- Right side rail of a 2.5-inch drive carrier. It slides in a bay guide, holds the drive and carries the lever that plugs it in.
- Datum: centre of the frame joint; x rearward, y left, z up; mm.
- Guide: outer face y -38.1, height z ±7.5, rear end x 119.5.
- Drive: side at y -34.9, up to 0.13 wider; M3 holes at z -4.5, x 28.2 and 104.8, or both 15 further forward, when its front is at x 3.35. Screws M3 x 4, countersunk head 4.8 with a 0.4 rim, may enter by 2.0.
- Front member: meets the joint at x 0, with a 2.2 x 8 screw (head 4.2 x 0.8) at y -22.4, z 0. Two lugs, z ±4.75 to ±6, reach y -35.45.
- Lever: turns 60° on a 2 mm pin at (-7.2, -33); hub z -0.6 to 3.3; toe 6.6 high passes outward. A spring of 4.4 bore sits below the hub.
- Pin load 40 N, both ways. V-0. 300,000 a year.

The 40 N goes from pin to drive through this rail, so pivot and drive holes belong in one piece. I mould it in PA6-GF30 V-0, opening across the rail, with side cores for the pin hole and the foot.

Two ears hold the pin in 1.98 mm holes, a 0.02 mm press. Grooves in the ears take the front member's lugs. Between the ears a 7 mm window lets the toe out, and its sloped end in the foot stops the lever at 60 degrees. A 4 mm post on the lower ear carries the spring and supports the hub.

The drive holes have 5 mm sinks over a 0.9 mm land, so an M3 x 4 screw enters by 1.9 mm. Only 0.45 mm of wall is left under the sinks; the drive's hole height fixes that. Sunk arrows mark the forward pair.

The foot's screw seat is at x 1.9, so the head ends at 2.7, clear of a forward drive.

CAD program (FreeCAD, mm):

```python
"""Pivot rail."""

import math

import FreeCAD as App
import Part
from FreeCAD import Vector

DRAFT = 1
GUIDE_DRAFT = 0.6
PLAY = 0.2
HALF, RAIL_IN, RAIL_OUT, RAIL_TIP = 7.5, 35.1, 38.1, 119.5
RAIL_R, RAIL_EDGE = 1.8, 0.6
HOLE_X, HOLE_PITCH, HOLE_SHIFT, HOLE_Z = 13.2, 76.6, 15, 3 - HALF
HOLE_D, SINK_D, HOLE_LAND = 3.2, 5, 0.9
FOOT_ROOT = 2.5
FOOT_T = 1.9
FOOT_REACH = 3
SCREW_NEAR = -22.4
SCREW_HOLE = 2.5
SEAT_D, SEAT_X = 4.6, 1.9  # spot face for the screw's head
PIVOT_X = -7.2
PIVOT_Y = -33
PIN_D = 2
EAR_XS, EAR_KNEE, EAR_IN, EAR_BACK, EAR_STEP, EAR_T = (-11.3, -7.4), -34.9, -30.9, -1.7, -9.3, 1.4
WINDOW_X, WINDOW_HALF = 3.9, 3.5
OPEN, PIN_GRIP, POST_D, POST_TOP = 60, 0.02, 4, -0.65  # the lever's swing; the post that carries lever and spring
GROOVE_Y, GROOVE_Z = -35.6, 4.6  # grooves in the ears for the bezel's lugs
POCKET_X, POCKET_RAMP, POCKET_HALF, POCKET_DEEP = 98, 2.3, 4.6, 1.4
SLOT_X, SLOT_L, SLOT_H = 114, 5, 1.7
TAG_XS, TAG_Z, TAG_L, TAG_H, TAG_DEEP, ARROW = (17.5, 90), 3.5, 12, 3.6, 0.4, 2.2
PADS, PAD_D, PAD_DEEP = ((20.2, -3), (35.2, -2.4), (78, -0.4)), 5, 0.2
FRONT = -15.8
BEZEL_NEAR = -30.3
HUB_R = 3.6
TOE_XS = (-5.2, -4.1, -0.8)
TOE_KNEE = -39.2
HOLE_XS = [HOLE_X + shift + pitch for shift in (0, HOLE_SHIFT) for pitch in (0, HOLE_PITCH)]
STOP_FACE = ((PIVOT_X + HUB_R, PIVOT_Y + 1.5), (TOE_XS[2], TOE_KNEE))
X_DIR, Y_DIR = Vector(1, 0, 0), Vector(0, 1, 0)


def prism(view, corners, span):
    """An outline in the view "XY", "XZ" or "YZ", extruded over span. A corner's third number is its radius."""

    def point(u, v, w):
        return {"XY": Vector(u, v, w), "XZ": Vector(u, w, v), "YZ": Vector(w, u, v)}[view]

    points = [point(c[0], c[1], span[0]) for c in corners]
    face = Part.Face(Part.makePolygon(points + points[:1]))
    body = face.extrude(point(0, 0, span[1] - span[0]))
    for u, v, r in (c for c in corners if len(c) == 3):
        middle = point(u, v, (span[0] + span[1]) / 2)
        edge = min(body.Edges, key=lambda e: e.CenterOfMass.distanceToPoint(middle))
        body = body.makeFillet(r, [edge])
    return body


def wedge(xs, ys, zs, lean_x, lean_z):
    """A block whose sides lean inwards by lean_x and lean_z, from the first place along Y to the second."""
    (x0, x1), (z0, z1) = sorted(xs), sorted(zs)
    low = (x0, x1, z0, z1)
    high = (x0 + lean_x, x1 - lean_x, z0 + lean_z, z1 - lean_z)
    if ys[0] > ys[1]:
        low, high = high, low
    return Part.makeWedge(
        low[0], min(ys), low[2], high[2], high[0],
        low[1], max(ys), low[3], high[3], high[1],
    )


def block(xs, ys, zs, r=0, taper=DRAFT):
    """A block with corner radius r. It narrows along Y, from the first place given to the second."""
    start, end = ys
    lean = abs(end - start) * math.tan(math.radians(taper))
    if not r:
        return wedge(xs, ys, zs, lean, lean)
    (x0, x1), (z0, z1) = sorted(xs), sorted(zs)
    pieces = [
        wedge((x0 + r, x1 - r), ys, zs, 0, lean),
        wedge(xs, ys, (z0 + r, z1 - r), lean, 0),
    ]
    # Each corner is a quarter of a cone
    for x, way_x in ((x0 + r, -1), (x1 - r, 1)):
        for z, way_z in ((z0 + r, -1), (z1 - r, 1)):
            section = [
                Vector(x, start, z),
                Vector(x + way_x * r, start, z),
                Vector(x + way_x * (r - lean), end, z),
                Vector(x, end, z),
            ]
            face = Part.Face(Part.makePolygon(section + section[:1]))
            pieces.append(face.revolve(section[0], Vector(0, -way_x * way_z, 0), 90))
    return pieces[0].multiFuse(pieces[1:]).removeSplitter()


def about(middle, width):
    return middle - width / 2, middle + width / 2


def toe_window():
    """The room between the ears in which the lever swings. Its end, in the foot, meets the back of the lever's web: the open stop."""
    swing = App.Placement(Vector(PIVOT_X, PIVOT_Y, 0), App.Rotation(Vector(0, 0, 1), OPEN))
    root, tip = (swing.multVec(Vector(x - PIVOT_X, y - PIVOT_Y, 0)) for x, y in STOP_FACE)
    stop = [(x, root.y + (x - root.x) * (tip.y - root.y) / (tip.x - root.x)) for x in (WINDOW_X, -PLAY)]
    outline = [(FRONT, -RAIL_OUT), (WINDOW_X, -RAIL_OUT), *stop, (FRONT, stop[1][1])]
    return (
        block((FRONT, WINDOW_X), (-RAIL_OUT, 0), (-WINDOW_HALF, WINDOW_HALF))
        .common(prism("XY", outline, (-HALF, HALF)))
        .fuse(block((FRONT, EAR_STEP), (-RAIL_OUT, BEZEL_NEAR), (EAR_T - HALF, HALF - EAR_T), r=0.8))
        .removeSplitter()
    )


# The bar, and the foot that is screwed to the bezel
foot_tip = SCREW_NEAR + FOOT_REACH
edge = RAIL_EDGE - RAIL_OUT
part = block((FRONT, RAIL_TIP), (-RAIL_IN, -RAIL_OUT), (-HALF, HALF), r=RAIL_R)
part = part.fuse(block((FRONT - 1, WINDOW_X), (-RAIL_IN, foot_tip), (-HALF, HALF)))

# The top edge and the ends are chamfered; the lower edge keeps its whole wall under the sunk holes.
part = part.cut(prism("YZ", [(edge, HALF), (-RAIL_OUT, HALF), (-RAIL_OUT, HALF - RAIL_EDGE)], (FRONT, RAIL_TIP)))
ear = [(EAR_XS[1], -RAIL_OUT), (EAR_XS[0], EAR_KNEE, 4), (EAR_XS[0], EAR_IN, 1), (EAR_BACK - 0.1, EAR_IN), (EAR_BACK + 0.1, -RAIL_IN)]
foot = [(0, -RAIL_IN), (0, foot_tip, 0.4), (FOOT_T, foot_tip, 0.5), (FOOT_ROOT, -RAIL_IN, 0.8)]
end = [(RAIL_TIP, -RAIL_IN), (RAIL_TIP, edge), (RAIL_TIP - RAIL_EDGE, -RAIL_OUT)]
part = part.common(prism("XY", [*ear, *foot, *end], (-HALF, HALF)))

# Screw hole and its spot face
part = part.cut(Part.makeCylinder(SCREW_HOLE / 2, FOOT_ROOT, Vector(0, SCREW_NEAR, 0), X_DIR))
part = part.cut(Part.makeCylinder(SEAT_D / 2, 1, Vector(SEAT_X, SCREW_NEAR, 0), X_DIR))

# Four sunk holes
cone = (SINK_D - HOLE_D) / 2
for x in HOLE_XS:
    sink = Vector(x, -RAIL_IN - HOLE_LAND - cone, HOLE_Z)
    part = part.cut(Part.makeCylinder(SINK_D / 2, RAIL_OUT - RAIL_IN, sink, -Y_DIR))
    part = part.cut(Part.makeCone(SINK_D / 2, HOLE_D / 2, cone, sink, Y_DIR))
    part = part.cut(Part.makeCylinder(HOLE_D / 2, RAIL_OUT - RAIL_IN, sink, Y_DIR))

# Webs inside the bezel's lugs tie the ears to the foot
part = part.fuse(block((EAR_BACK - 1, 1), (-RAIL_IN, EAR_IN), about(0, 2 * (GROOVE_Z + PLAY))))
part = part.cut(toe_window())

# The rooms in both ears for the bezel's lugs
for way in (1, -1):
    groove_zs = (way * (GROOVE_Z - 0.05), way * (HALF - EAR_T + 0.1))
    part = part.cut(block((FRONT, 0), (BEZEL_NEAR, GROOVE_Y), groove_zs, taper=GUIDE_DRAFT))

# Post and pin hole
part = part.fuse(Part.makeCylinder(POST_D / 2, WINDOW_HALF, Vector(PIVOT_X, PIVOT_Y, POST_TOP - WINDOW_HALF)))
part = part.cut(Part.makeCylinder((PIN_D - PIN_GRIP) / 2, 2 * HALF, Vector(PIVOT_X, PIVOT_Y, -HALF)))

# Pocket and two slots at the tip
floor = POCKET_DEEP - RAIL_OUT
pocket = [(POCKET_X, -RAIL_OUT), (POCKET_X + POCKET_RAMP, floor), (RAIL_TIP, floor), (RAIL_TIP, -RAIL_OUT)]
part = part.cut(prism("XY", pocket, (-POCKET_HALF, POCKET_HALF)))
for way in (1, -1):
    slot_z = way * (POCKET_HALF + SLOT_H / 2)
    corner = Vector(SLOT_X - SLOT_L / 2, -RAIL_OUT, slot_z - SLOT_H / 2)
    part = part.cut(Part.makeBox(SLOT_L, RAIL_OUT - RAIL_IN, SLOT_H, corner))

# Sunk tags, whose arrows point at the forward holes
low, high = about(TAG_Z, TAG_H)
for x, hole in zip(TAG_XS, HOLE_XS):
    left, right = about(x, TAG_L)
    tag = [(left, high, 0.6), (right, high, 0.6), (right, low, 0.6), (left, low)]
    arrow = [(hole - ARROW, low), (hole, low - ARROW), (hole + ARROW, low)]
    part = part.cut(prism("XZ", tag, (-RAIL_OUT, TAG_DEEP - RAIL_OUT)))
    part = part.cut(prism("XZ", arrow, (-RAIL_OUT, TAG_DEEP - RAIL_OUT)))

# Ejector pads
for x, z in PADS:
    part = part.cut(Part.makeCylinder(PAD_D / 2, PAD_DEEP, Vector(x, -RAIL_OUT, z), Y_DIR))
part = part.cut(Part.makeCylinder(PAD_D / 2, PAD_DEEP, Vector(SLOT_X - SLOT_L / 2, floor, 0), Y_DIR))

result = part.removeSplitter()
Part.show(result)
```
